Carries a microwave generator in front of a cart's column.

Datum: the column's front face, on its centre line, level with the generator's underside. Pairs are (x, forward).

- Column: four M6 threads at x ±25, 33.5 and 113.5 mm up.
- Generator: three M5 nuts at (±110, 333) and (0, 73). It draws air through its floor, over x ±109, 223 to 288 forward.
- Screw heads and ends up to Ø8 stand out of its floor at (±80, 303 and 383), (±60, 77 and 187) and (±140, 77 and 187).
- Its case hangs 1.5 mm lower outside x ±150.
- Its back is 18 mm forward, with a 7 mm radius at the lower edge.
- Handle below: two M6 screws from above at (±125, 398). Its bar is 486 mm forward. The screws' heads stand up into Ø12 holes in the generator's floor.
- Load: 15 kg, 210 mm forward, and 150 N downward on the handle.
- Indoors, wiped down. 50 a year.

A floor and an upright flange are one bent plate: laser-cut from 8 mm S235, bent once, powder coated. A sheet shelf with gussets would be lighter, but it needs welding.

The moment at the column is 15 x 9.81 x 0.21 + 150 x 0.486 = 104 N·m. The flange is 104 mm wide, and at its lower row of screws two 6.6 mm holes leave 91 mm. With 8 mm plate the modulus is 970 mm³ and the stress 107 MPa, under half the yield. In 6 mm it would be 190 MPa, too close.

The floor is 280 mm wide, which keeps it between the case's edges. Behind the generator's middle it tapers to the flange, which also clears the outer screw heads at x ±140. An opening of 220 x 67 mm lies under the air inlet, and eight Ø10 holes clear the other heads, so the generator sits flat. Three Ø5.5 holes hold it from below.

CAD program (FreeCAD, mm):

```python
"""Shelf. The origin is on the ground under the cart's middle, with z up: the brief's datum is at (0, 183, 931.5), and forward is -y."""

import FreeCAD as App
import Part
from FreeCAD import Vector
from math import sin, tan

CLEAR = {3: 3.4, 4: 4.5, 5: 5.5, 6: 6.6, 8: 9.0}
BOARD_INSET = 5
COLUMN_Y = 220
COLUMN = (114, 74)
GEN_Z = 930
GEN_T = 1.5
SHELF_T, SHELF_SCREWS, SHELF_BOLTS = 8, [(-110, -150), (110, -150), (0, 110)], [(x, z) for x in (-25, 25) for z in (965, 1045)]
LOOP_HALF, LOOP_Y = 125, -215
SOURCE_HOLES = (80, 110)
SOURCES_AT = [(-100, 51), (100, 51)]
GEN_BOARD = (170, 90)
GEN_BOARD_AT = (0, -160)
GEN_SLOT_PITCH = 10
GEN_INLET = (22, -105, -40)


def outline(points):
    """A face through (x, y) corners; a third number rounds a corner."""
    corners, edges = [], []
    for before, at, after in zip(points[-1:] + points[:-1], points, points[1:] + points[:1]):
        p, size = Vector(*at[:2]), at[2] if len(at) > 2 else 0
        if not size:
            corners.append((p, None, p))
            continue
        a, b = (Vector(*before[:2]) - p).normalize(), (Vector(*after[:2]) - p).normalize()
        half_angle = a.getAngle(b) / 2
        back = size / tan(half_angle)
        crown = p + (a + b).normalize() * (size / sin(half_angle) - size)
        corners.append((p + a * back, crown, p + b * back))
    for (start, crown, end), (following, _, _) in zip(corners, corners[1:] + corners[:1]):
        if crown is not None:
            edges.append(Part.Arc(start, crown, end).toShape())
        if (following - end).Length > 1e-6:
            edges.append(Part.LineSegment(end, following).toShape())
    return Part.Face(Part.Wire(edges))


def rounded(x0, y0, x1, y1, r=0):
    return [(x0, y0, r), (x1, y0, r), (x1, y1, r), (x0, y1, r)]


def slab(points, z0, z1):
    """Extrudes an outline from z0 to z1."""
    return outline(points).translated(Vector(0, 0, z0)).extrude(Vector(0, 0, z1 - z0))


def square_of(side, x=0, y=0, other=None):
    return [(x + i * side / 2, y + k * (other or side) / 2) for i in (-1, 1) for k in (-1, 1)]


def both_sides(points):
    return points + [(-x, *rest) for x, *rest in points[::-1]]


def board_screws(size):
    return square_of(size[0] - 2 * BOARD_INSET, other=size[1] - 2 * BOARD_INSET)


def moved(points, by):
    return [(x + by[0], y + by[1]) for x, y in points]


COLUMN_FACE = COLUMN_Y - COLUMN[1] / 2
GEN_FLOOR = GEN_Z + GEN_T
SOURCE_SCREWS = [p for x, y in SOURCES_AT for p in square_of(SOURCE_HOLES[0], x, y, SOURCE_HOLES[1])]
INLET_HALF = GEN_INLET[0] * GEN_SLOT_PITCH / 2


def make_shelf():
    # y along, z up; its normal is +x
    section = outline([
        (-235, GEN_FLOOR - SHELF_T),
        (COLUMN_FACE, GEN_FLOOR - SHELF_T, 2.5 * SHELF_T),
        (COLUMN_FACE, 1065),
        (COLUMN_FACE - SHELF_T, 1065),
        (COLUMN_FACE - SHELF_T, GEN_FLOOR, 1.5 * SHELF_T),
        (-235, GEN_FLOOR),
    ])
    section.Placement = App.Placement(Vector(-140, 0, 0), App.Rotation(Vector(0, 1, 0), Vector(0, 0, 1), Vector(1, 0, 0)))
    shelf = section.extrude(Vector(280, 0, 0))
    shelf = shelf.common(slab(both_sides([(140, -235, 10), (140, -20, 60), (62, 130, 40), (62, 150), (52, 160), (52, COLUMN_FACE)]), 900, 1100))

    cuts = [slab(rounded(-INLET_HALF, GEN_INLET[1] - 1, INLET_HALF, GEN_INLET[2] + 1, 5), GEN_FLOOR - SHELF_T - 1, GEN_FLOOR + 1)]
    for points, d in (
        (SHELF_SCREWS, CLEAR[5]),
        (moved(board_screws(GEN_BOARD), GEN_BOARD_AT) + [p for p in SOURCE_SCREWS if abs(p[0]) < SOURCES_AT[1][0]], 10),
        ([(side * LOOP_HALF, LOOP_Y) for side in (-1, 1)], CLEAR[6]),
    ):
        for x, y in points:
            cuts.append(Part.makeCylinder(d / 2, SHELF_T + 2, Vector(x, y, GEN_FLOOR - SHELF_T - 1)))
    for x, z in SHELF_BOLTS:
        cuts.append(Part.makeCylinder(CLEAR[6] / 2, SHELF_T + 2, Vector(x, COLUMN_FACE + 1, z), Vector(0, -1, 0)))
    return shelf.cut(cuts)


result = make_shelf()
Part.show(result)
```
